This lid shields the display and key switch of a robotic lawn mower from rain, sun and flying stones.

Measured on the console below it (x across, y up the slope, z outward):

- The console's top is at z = 11. Its outline runs from 88 mm either side at y = -40 to 104 at y = 36.5.
- Hinge: lugs leave 13.4 mm between x = 86.8 and 100.2 on both sides, for 2.5 mm pins at y = 40, z = 12.45.
- It swings to 204°, where it meets stops 7.5 mm from the hinge axis.
- An 18 x 2 mm magnet in it meets one in the console at (76, 7).
- A wet or gloved fingertip must open it.
- Someone may push the open lid with 30 N at its free edge.
- Outdoors, 5 to 40 °C. 2,000 a year.

Pushed when open, the lid is a lever: 30 N × 80 mm = 2.4 N·m, and against stops only 7.5 mm from the axis that is 320 N, shared by two hinges. With flying stones as well, this calls for polycarbonate, which bends before it breaks. It is injection moulded.

The plate is 2.5 mm thick with a rim raised by 1 mm, which stiffens the edge. It closes 0.2 mm above the console. A thicker bar joins the two knuckles, so the push reaches both. Each knuckle is 13 mm long and 6.4 mm across, drilled 2.7 mm so that it turns freely on its pin.

A tab at the free edge, 14 mm wide, stands 10 mm above the plate. A gloved finger hooks under it without searching for a gap.

The magnet lies in an 18.1 mm pocket, flush with the underside. The plate swells outward there, to leave 2 mm over it.

The part in FreeCAD (millimetres):

```python
"""Console lid."""

import math
import FreeCAD as App
import Part
from FreeCAD import Vector

CONSOLE = [(0, -40), (88, -40, 5), (104, 36.5, 5), (0, 36.5)]
LID_Z = 11.2
LID_T = 2.5
LID_TAB = 9
HINGE = (40, 12.45)
HINGE_R = 3.4
KNUCKLE_X = (87, 100)
HINGE_PIN = 2.5
LID_MAGNET = (76, 7)
UP, DOWN = Vector(0, 0, 1), Vector(0, 0, -1)


def tan(degrees):
    return math.tan(math.radians(degrees))


def both_sides(half):
    """The points of an outline that is symmetric about u = 0."""
    points = [*half, *[(-p[0], *p[1:]) for p in reversed(half) if p[0]]]
    return [p for k, p in enumerate(points) if p[0] or p[1] != points[k - 1][1]]


def peg(at, way, length, d, draft=0):
    """A boss or a hole: d across at its tip or mouth, and wider by the draft from there along way."""
    if draft:
        return Part.makeCone(d / 2, d / 2 + length * tan(draft), length, at, way)
    return Part.makeCylinder(d / 2, length, at, way)


def drafted(points, z0, z1, draft, inset=0):
    """A solid with this outline, moved inward by the inset, at z0, narrower by the draft toward z1.

    The points are (x, y) or (x, y, corner radius), counter-clockwise.
    """
    levels = ((z0, inset), (z1, inset + abs(z1 - z0) * tan(draft)))
    corners, faces = [], []
    for k, p in enumerate(points):
        before, after = points[k - 1], points[(k + 1) % len(points)]
        u = Vector(p[0] - before[0], p[1] - before[1], 0).normalize()
        v = Vector(after[0] - p[0], after[1] - p[1], 0).normalize()
        nu, nv = Vector(-u.y, u.x, 0), Vector(-v.y, v.x, 0)
        inward = (nu + nv) * (1 / (1 + u.dot(v)))
        turn = math.degrees(math.atan2(u.cross(v).z, u.dot(v)))
        r = p[2] if len(p) > 2 else 0
        centre = Vector(p[0], p[1], 0) + inward * r
        if r or turn < 0:    # a rounded corner, or an inner one, which the draft rounds
            ways = (nu, (nu + nv).normalize(), nv)
            corner = [[centre + n * (d - r) + UP * z for n in ways] for z, d in levels]
            side = Part.LineSegment(corner[0][0], corner[1][0]).toShape()
            faces.append(side.revolve(centre, UP, turn))
        else:
            corner = [[centre + inward * d + UP * z] for z, d in levels]
        corners.append(corner)
    following = corners[1:] + corners[:1]
    for (a, b), (c, d) in zip(corners, following):
        faces.append(Part.Face(Part.makePolygon([a[-1], c[0], d[0], b[-1], a[-1]])))
    for level in (0, 1):
        edges = []
        for corner, after in zip(corners, following):
            arc = corner[level]
            if arc[0].distanceToPoint(arc[-1]) > 1e-6:
                edges.append(Part.Arc(*arc).toShape())
            edges.append(Part.LineSegment(arc[-1], after[level][0]).toShape())
        faces.append(Part.Face(Part.Wire(edges)))
    return Part.makeSolid(Part.makeShell(faces))


def rib(x0, x1, y0, y1, z0, z1, draft=0.7):
    return drafted([(x0, y0), (x1, y0), (x1, y1), (x0, y1)], z0, z1, draft)


def lid_moulding():
    top = LID_Z + LID_T
    plan = both_sides([(0, CONSOLE[0][1] - 3), (8, CONSOLE[0][1] - 3, 2), (9, CONSOLE[0][1]), (*CONSOLE[1][:2], 5), (CONSOLE[2][0] - 0.4, CONSOLE[2][1] - 1, 3), (0, CONSOLE[2][1] - 1)])
    part = drafted(plan, LID_Z, top + 1, 3)
    part = part.cut(drafted(both_sides(CONSOLE), top + 1, top, 20, 3.6))
    added = []
    for side in (1, -1):
        x0, x1 = sorted((side * KNUCKLE_X[0], side * KNUCKLE_X[1]))
        added.append(peg(Vector(x0, *HINGE), Vector(1, 0, 0), x1 - x0, 2 * HINGE_R - 0.4))
        added.append(rib(x0 + 0.5, x1 - 0.5, CONSOLE[2][1] - 6, HINGE[0], LID_Z, top + 1.2, 3))
    added.append(rib(-KNUCKLE_X[0] + 5, KNUCKLE_X[0] - 5, CONSOLE[2][1] - 5, HINGE[0] - 1, LID_Z, top + 1.2, 3))    # the bar between the knuckles
    added.append(rib(-7, 7, CONSOLE[0][1] - 2.8, CONSOLE[0][1] - 0.1, top, top + 1 + LID_TAB, 2))                   # a fingertip hooks under the tab
    added.append(peg(Vector(*LID_MAGNET, top + 1.5), DOWN, 2, 21, 20))
    for shape in added:
        part = part.fuse(shape).removeSplitter()
    return part.cut(peg(Vector(*LID_MAGNET, LID_Z), UP, 2, 18.1))


part = lid_moulding()
for side in (1, -1):
    part = part.cut(peg(Vector(side * (KNUCKLE_X[0] - 1), *HINGE), Vector(side, 0, 0), 15, HINGE_PIN + 0.2))

result = part.removeSplitter()
Part.show(result)
```
